- Wipes dirt and water off an actuator's push rod before they reach its seal, and covers the tube's end.
- Datum: the tube's end face, 33 mm in diameter.
- A bronze nose stands 5.5 mm ahead of it, 28 mm in diameter, with a groove 26.6 in diameter over the first 2 mm.
- The polished rod is 22 mm and slides 100 mm at up to 16 mm/s.
- With the rod in, the machine's fork comes to 18 mm from the datum; all round, there is a 40 mm hole to pass.
- It goes on by hand, without tools, before the rod's eye is fitted.
- Outdoors under shelter, splashed and dusty; 5,000 a year.

A wiper has to press on the rod and still snap over a rigid nose, and a soft TPU moulding does both in one piece.

The lip is 21.6 inside on a 22 mm rod, so at its nominal size it presses by 0.2 mm all round. It needs that much: a soft moulding of this size can come out 0.2 mm larger, which takes 0.1 mm of the press, and the rod can sit 0.05 mm off centre in its guide, which takes another 0.05 mm on one side. The lip then still presses by 0.05 mm at worst, where one of 21.8 would leave a gap of 0.05 mm. Its land is only 0.6 mm long and the wall there about 1 mm, which keeps the drag low. Behind the lip the bore opens to 25.5, so the lip can flex.

The lip crosses the joint between rod and eye in every stroke, 1.5 mm before the rod is fully in. The rod tapers to 21.1 there and the eye's shoulder starts at 21.6, so a lip moulded 0.2 mm small, at 21.4, could catch on it. The eye's designer is asked for a 0.5 mm chamfer on that shoulder, from 21 to 22 mm, which the lip can ride up.

At the foot a bead of 26.7 drops into the nose's groove. It stretches about 5% to pass the 28 mm nose, and strips off the mould's core in the same way. The outside is 34 mm and covers the edge of the tube. From there it steps and tapers to the lip, 12.5 mm from the tube, clear of the fork.

The mould parts at the foot, so no seam crosses the lip. The outer band has 1° of draft.

The part in build123d (millimetres):

```python
"""Nose cap. z = 0 at the tube's end. A soft wiper: its lip presses on the rod, and its bead snaps over the rod bush's nose."""

from math import radians, tan
from build123d import *

DRAFT = 1
ROD_D = 22
CAP_D, CAP_BAND_L, CAP_STEP_D, CAP_STEP_L, CAP_CONE_D, CAP_L = 34, 4.5, 32.5, 7, 30, 12.5
NOSE_D = 28
NOSE_L = 5.5
SNAP_D = 26.6
SNAP_W = 2


def half(*points, plane=Plane.XZ):
    """A half section through (diameter, z) points, to be revolved."""
    return Face(Wire.make_polygon([plane.from_local_coords((d / 2, z)) for d, z in points]))


def taper(length, angle):
    """What a diameter loses over a drafted length."""
    return 2 * length * tan(radians(angle))


CAP_INSIDE = [(ROD_D - 0.4, CAP_L), (ROD_D - 0.4, CAP_L - 0.6), (ROD_D + 3.5, NOSE_L + 0.1), (NOSE_D - 0.1, NOSE_L + 0.1), (NOSE_D, SNAP_W), (SNAP_D + 0.1, SNAP_W),
              (SNAP_D + 0.1, 0.8), (NOSE_D, 0)]

with BuildPart() as cap:
    revolve(half(*CAP_INSIDE, (CAP_D, 0), (CAP_D - taper(CAP_BAND_L, DRAFT), CAP_BAND_L), (CAP_STEP_D, CAP_BAND_L), (CAP_STEP_D, CAP_STEP_L), (CAP_CONE_D, CAP_STEP_L),
                 (ROD_D + 1.5, CAP_L)), Axis.Z)
    rims = cap.edges().filter_by(GeomType.CIRCLE).filter_by_position(Axis.Z, 1, CAP_L)
    fillet([e for e in rims if e.radius > CAP_D / 2 - 0.2], 0.5)
    fillet([e for e in rims if abs(e.radius - CAP_STEP_D / 2) < 0.1 and e.center().Z > CAP_BAND_L + 1], 1)

result = cap.part
```
